- One of three identical folding legs of a table tripod. Datum: the pivot's axis, with x toward the toe and z square to the leg, upward.
- Pivot: 3 mm pin, 66 mm above the table and 10 mm from the stand's axis, in a slot 9.6 mm wide. A spring washer 7 mm across works on each side at 0.6 mm thick.
- Spread, the leg slopes down 24.2°. A stop faces it at z = 4.5, from x = 0.7 to 4.5. A level rest lies 4.7 to 5.8 mm behind the pin, 0.7 mm above its axis.
- Folded, it hangs vertical against a stop at x = 5, below z = -4.8. The three legs should then close into a handle.
- The toe takes a glued rubber foot that stands 0.3 mm proud.
- Load: 6 N at the foot, up to 147 mm out from the pin. Reach: at most 170 mm out.
- Indoor use. 600,000 a year, at low cost.

At this volume and price the leg is a single ABS moulding: a channel, open underneath, with 2.6 mm walls, that ends 165 mm from the pivot. It tapers toward the toe, where the bending is least. The hollow end holds the foot, and the toe is cut parallel to the table, 0.3 mm above it.

The tongue is 9 mm wide, with a 3.3 mm pin hole and shallow seats that leave each washer its 0.6 mm. A tail behind the pin lands on the rest, so the stops take the load and not the pin. A step under the tongue at x = 5 stops the folded leg.

The highest bending is at the upper stop. 6 N × 141 mm over 81 mm³ gives about 10 MPa, with the tongue cored into two 3 mm ribs. These run on under the back as gussets. The flanks' undersides are mitred at 60°, so that three folded legs close round their common axis into a handle. As drawn, they miss this: as the legs taper, the gap between neighbours grows from 0.4 mm at the shoulder to 3.7 mm at the toe. The flanks must run further down toward the toe, at the same lean: at x = 165 their lower edge moves from z = -3.2 to -4.8, where the half width is 8.7 mm. Each mitre then lies in one plane with the stand's axis 0.2 mm beyond it, and the gap stays 0.4 mm all along, just enough for each leg to reach its stop.

The model, in CadQuery:

```python
"""Leg."""

import cadquery as cq
from math import cos, radians, sin, tan

DRAFT = 1
HUB_Z = 64.5
CAP_T = 3.5
REST_Z = 2.2
PIVOT_R, PIN_D, PIN_L, PIN_HOLE = 10, 3, 14, 3.3
WASHER_Y = 4.2
WASHER_SEAT_R = 4.1
LEG_SLOPE, SHOULDER, KNEE, LEG_L = 24.2, 9.5, 31.5, 165
CROWN_Z, CROWN_R = -5.5, (10.5, 13.3, 12.2, 10.8)  # axis of the round back; its radii at shoulder, knee, shin and toe
FLANK, EDGE_Z, LEG_HALF, TOE_Z, BLEND = 30, -3.2, (11.4, 7.8), 1.2, 2  # the flanks' lean and lower edge; half widths at shoulder and toe
TONGUE_W = 9
TONGUE_R = 4.5
HEEL_Z = -5.8
LEG_WALL, FORK_X, FORK_W, GUSSET = 2.6, 3, 3, 22
EYE_R, TAIL_R = 3.9, 4.2  # round the pin; how near the tail comes to the stand's axis
FOOT_PROUD = 0.3


def lean(height, angle=DRAFT):
    return height * tan(radians(angle))


def profile(*points):
    """A closed outline in the XZ plane."""
    return cq.Workplane("XZ").polyline(points).close()


def floor_x(z, above=0):
    """How far along a spread leg the floor, or a level above it, crosses the height z."""
    return (PIVOT_Z - above + z * cos(radians(LEG_SLOPE))) / sin(radians(LEG_SLOPE))


PIVOT, PIVOT_Z = cq.Location((PIVOT_R, 0, PIN_D / 2), (0, 1, 0), LEG_SLOPE), HUB_Z + PIN_D / 2
HEEL = PIN_D / 2 + CAP_T  # meets the stand's lower stop when the leg is folded
TAIL = [(x, z) for x, _, z in ((PIVOT.inverse * cq.Location((r, 0, REST_Z))).toTuple()[0] for r in (TAIL_R, PIVOT_R - 2))]  # its underside, level when the leg is spread
TAIL_X = TAIL[0][0] - 0.05
SOLE = [(floor_x(TOE_Z, FOOT_PROUD), TOE_Z), (LEG_L, CROWN_Z + CROWN_R[-1] + 0.5)]


def leg_form(inset):
    """A round back between two flat flanks; with an inset, the hollow under it."""
    start, end = SHOULDER + inset, LEG_L - 1.4 * inset
    radii = [CROWN_R[0] + (CROWN_R[1] - CROWN_R[0]) * inset / (KNEE - SHOULDER), *CROWN_R[1:]]
    sections = []
    for x, half, r in zip((SHOULDER, LEG_L), LEG_HALF, (CROWN_R[1], CROWN_R[-1])):
        w, z, top = half - inset * cos(radians(FLANK)), EDGE_Z - inset * sin(radians(FLANK)), CROWN_Z + r - inset + 0.6
        under = [(w + 0.3, z - 6)] if inset else [(w + lean(HEEL_Z - z, 90 - FLANK), HEEL_Z)]  # mitres, which face each other when the legs are folded
        right = [*under, (w, z), (w - lean(top - z, FLANK), top)]
        outline = [*right, *[(-y, z) for y, z in reversed(right)]]
        sections.append(cq.Wire.makePolygon([cq.Vector(x, y, z) for y, z in outline], close=True))
    crown = [(x, CROWN_Z + r - inset) for x, r in zip((start + 0.3, KNEE, (KNEE + LEG_L) / 2, end), radii)]
    back = profile((start, CROWN_Z), (end + 0.1 * inset, CROWN_Z), *reversed(crown)).revolve(360, (0, CROWN_Z), (1, CROWN_Z))
    form = cq.Workplane(obj=cq.Solid.makeLoft(sections, True)).intersect(back)
    if not inset:
        form = (
            form.edges()
            .filter(lambda e: e.Center().z > 1 and abs(e.Center().y) > 1 and e.BoundingBox().xlen > 3)
            .fillet(BLEND)
        )
    return form


half = [(TONGUE_W / 2 - lean(-HEEL_Z), HEEL_Z), (TONGUE_W / 2, 0), (TONGUE_W / 2 - lean(TONGUE_R), TONGUE_R)]
section = (
    cq.Workplane("YZ")
    .polyline([*half, *[(-y, z) for y, z in reversed(half)]])
    .close()
    .extrude(KNEE, both=True)
    .edges("|X and >Z")
    .fillet(1)
)
tongue = (  # it runs on under the back as two gussets
    profile((0, -EYE_R), (2, -EYE_R), (FORK_X, -TONGUE_R), (HEEL, -TONGUE_R), (HEEL, HEEL_Z), (SHOULDER + LEG_WALL, HEEL_Z + 0.6),
            (GUSSET, 1.5), (GUSSET + 0.1, TONGUE_R), (1.5, TONGUE_R), (0, EYE_R))
    .extrude(TONGUE_W, both=True)
    .union(cq.Workplane("XZ").circle(EYE_R).extrude(TONGUE_W, both=True))
    .union(profile(*TAIL, (-1, EYE_R - 0.2), (TAIL_X + 0.1, 0.9), (TAIL_X, 0)).extrude(TONGUE_W, both=True))  # tail
    .intersect(section)
)

outside, hollow = leg_form(0), leg_form(LEG_WALL)
coring = (
    cq.Workplane("XY", origin=((FORK_X + KNEE) / 2, 0, HEEL_Z))
    .rect(KNEE - FORK_X, FORK_W)
    .extrude(TONGUE_R - 2.2 - HEEL_Z, taper=DRAFT)
)
floor = profile(
    (floor_x(-10, FOOT_PROUD), -10), (LEG_L + 5, -10), (LEG_L + 5, SOLE[1][1]), SOLE[1], SOLE[0]
).extrude(15, both=True)
pin_hole = cq.Workplane("XZ").circle(PIN_HOLE / 2).extrude(PIN_L / 2, both=True)
washer_seat = cq.Workplane("XZ").workplane(offset=WASHER_Y).circle(WASHER_SEAT_R).extrude(1)

leg = (
    outside.cut(hollow)
    .union(tongue)
    .cut(coring)
    .cut(floor)
    .cut(pin_hole)
    .cut(washer_seat)
    .cut(washer_seat.mirror("XZ"))
)

result = leg
```
